This is one of two side plates of a carriage that chains strap to a pipe; 200 a year, in mud and rain.

Datum: the drive axle's centre, x forward, z up, in mm. The plate holds:
- the gearbox's pivot bush, 47 outside, at (0, 0)
- the rear axle's flange, 36, at (-233, 0), with three M6 screws on a 49 mm circle, the first 15° above forward
- an idler's 16 mm stub at (-130, 179), its flange with four M5 screws on a 31 mm circle, the first 57° above forward
- 12 mm bar ends at (-45, 191) and (209, -24.5).

A tongue 24 long and 16.1 thick slides on a line that falls 11° forward through the second bar, its centre 112 to 49 behind that bar. A 12 mm clamp stud swings at radius 171, from 111° to 149° above forward.

With 3 kN in the chain, 28 mm outboard, the stub is pushed down and a little forward with 5.2 kN, the tongue up with 3, the second bar back with 5.2 and the pivot forward and down with 6.

Gearbox covers and wheels leave a gap of 10.5 mm. The wheels, 116 mm across, roll on pipes of 300 to 1200 mm. Between the two axles the smallest pipe rises to 22 mm below the datum, and the plate must clear it.

The plate ties five shafts and bars together in a 10.5 mm gap while the chain loads try to bend it. I use 8 mm of quenched and tempered 42CrMo4 with a yield of 750 MPa.

A laser cuts the outline, the slots and seven windows that save weight. The 47, 36 and 16 mm seats are then bored in one set-up, which keeps the axles parallel, and get 0.5 mm lead-ins on both faces.

The tongue's slot is 16.5 mm wide, 0.4 more than the tongue, and its front end is the bar's stop. The clamp slot is 13 mm wide and follows the 171 mm radius through the full 38°. Four M5 threads round the stub and three M6 round the rear seat hold their flanges.

The edges of the outline, slots and windows are chamfered 0.4 mm, and the plate is zinc-plated and baked. I estimate that a window corner starts to yield at about 3.1 kN in the chain. That margin is thin and needs a load test.

The model, in CadQuery:

```python
"""Hose-side plate. X runs forward and Y up, from an origin 58 mm below the drive axle's centre."""

from math import acos, atan2, cos, degrees, hypot, radians, sin, tan
import cadquery as cq


def polar(radius, angle, about=(0, 0)):
    return about[0] + radius * cos(radians(angle)), about[1] + radius * sin(radians(angle))


def ring(radius, count, start=0, about=(0, 0)):
    return [polar(radius, start + 360 * k / count, about) for k in range(count)]


LEAD_IN = 0.5
EDGE_BREAK = 0.4  # on the side plates' cut edges
CLEAR = {5: 5.5, 6: 6.6, 8: 9, 12: 12.5}
WHEEL_R, WHEELBASE = 58, 233
FRONT, REAR = (0, WHEEL_R), (-WHEELBASE, WHEEL_R)
PLATE_T = 8
TIE, STUB = (-45, 249), (-130, 237)
JOURNAL = 16
PIVOT_HOLE = 47
REAR_HOLE = 36
STUB_SCREWS, STUB_TURN = ring(15.5, 4), 57
REAR_SCREWS, REAR_TURN = ring(24.5, 3), 15
ARM_SLOPE, FIXED_BAR = 11, (209, 33.5)
SLOT_ENDS = (-156, -37)
SLOT_W = 16.5
TILT_MOST = 38
CLAMP, CLAMP_SLOT_W = (-146, 89), 13
PLATE_TOP = [(-214, 18, 30), (-291, 31, 31), (-165, 212, 60), (-148, 256, 20), (-32, 262.5, 13), (26, 99, 8), (241, 55, 24), (232, 3.5, 24), (-27, 27, 33)]
HOSE_PLATE_ARCH = [(-62, 71, 30), (-112, 86, 90), (-178, 65, 40)]
HOSE_PLATE_WINDOWS = [
    [(-106, 243.5, 3), (-70, 245, 5), (-70, 237, 4), (-106, 221, 4)],
    [(-81, 178, 3), (-58, 195, 120), (-31, 207, 4), (-11, 156, 3), (-35, 154, 60), (-57, 146, 3)],
    [(-53, 140, 9), (-30, 148, 40), (-3, 145, 7), (8, 104, 4), (-27, 100, 4)],
    [(-93, 169, 4), (-70, 137, 3), (-82, 122, 40), (-88, 103, 4), (-130, 127, 5), (-113, 151, 80)],
    [(-61, 129, 4), (-38, 103, 4), (-52, 82, 4), (-78, 92, 7), (-73, 112, 40)],
    [(-167, 136, 10), (-128, 111, 7), (-132, 98, 7), (-165, 90, 60), (-196, 76, 5), (-212, 113, 5)],
    [(-193, 135, 2), (-191, 151, 6), (-168, 174, 60), (-154, 202, 4), (-136, 210, 3), (-130, 200, 3), (-150, 187, 20), (-167, 154, 50)]]


def rounded(corners):
    """A closed outline through corners (x, y, radius)."""
    outline = cq.Workplane("XY")
    for k, (x, y, radius) in enumerate(corners):
        at = cq.Vector(x, y)
        back, on = ((cq.Vector(*corners[(k + s) % len(corners)][:2]) - at).normalized() for s in (-1, 1))
        half = acos(back.dot(on)) / 2
        start = at + back * (radius / tan(half))
        middle = at + (back + on).normalized() * (radius / sin(half) - radius)
        end = at + on * (radius / tan(half))
        outline = outline.lineTo(start.x, start.y) if k else outline.moveTo(start.x, start.y)
        outline = outline.threePointArc((middle.x, middle.y), (end.x, end.y))
    return outline.close()


def arc_slot(radius, start, end, width, about):
    """A closed slot outline along an arc that runs clockwise from start to end."""
    middle, r = (start + end) / 2, width / 2
    return (
        cq.Workplane("XY")
        .moveTo(*polar(radius + r, start, about))
        .threePointArc(polar(radius + r, middle, about), polar(radius + r, end, about))
        .threePointArc(polar(r, end - 90, polar(radius, end, about)), polar(radius - r, end, about))
        .threePointArc(polar(radius - r, middle, about), polar(radius - r, start, about))
        .threePointArc(polar(r, start + 90, polar(radius, start, about)), polar(radius + r, start, about))
        .close()
    )


def rods(points, d):
    return cq.Workplane("XY").pushPoints(points).circle(d / 2).extrude(PLATE_T)


def on_arm(distance):
    return polar(distance, -ARM_SLOPE, FIXED_BAR)


def turned_by(points, turn, about):
    return [polar(hypot(x, y), degrees(atan2(y, x)) + turn, about) for x, y in points]


PLATE_BORES = [(FRONT, PIVOT_HOLE), (REAR, REAR_HOLE), (STUB, JOURNAL)]
PLATE_TAPS = [(turned_by(STUB_SCREWS, STUB_TURN, STUB), 5), (turned_by(REAR_SCREWS, REAR_TURN, REAR), 6)]

# Blank with its windows and slots
plate = rounded(PLATE_TOP + HOSE_PLATE_ARCH).extrude(PLATE_T)
for window in HOSE_PLATE_WINDOWS:
    plate = plate.cut(rounded(window).extrude(PLATE_T))

lowest = degrees(atan2(CLAMP[1], CLAMP[0]))
plate = plate.cut(arc_slot(hypot(*CLAMP), lowest, lowest - TILT_MOST, CLAMP_SLOT_W, FRONT).extrude(PLATE_T))
plate = plate.cut(
    cq.Workplane("XY")
    .pushPoints([on_arm(sum(SLOT_ENDS) / 2)])
    .slot2D(SLOT_ENDS[1] - SLOT_ENDS[0], SLOT_W, -ARM_SLOPE)
    .extrude(PLATE_T)
)
plate = plate.faces("<Z or >Z").edges().chamfer(EDGE_BREAK)

# Bores, with a lead-in at both mouths
for at, d in PLATE_BORES:
    plate = plate.cut(rods([at], d))
plate = plate.edges("%CIRCLE").filter(lambda edge: edge.IsClosed()).chamfer(LEAD_IN)

# Plain holes
plate = plate.cut(rods([TIE, FIXED_BAR], CLEAR[12]))
for points, d in PLATE_TAPS:
    plate = plate.cut(rods(points, d))

result = plate
```
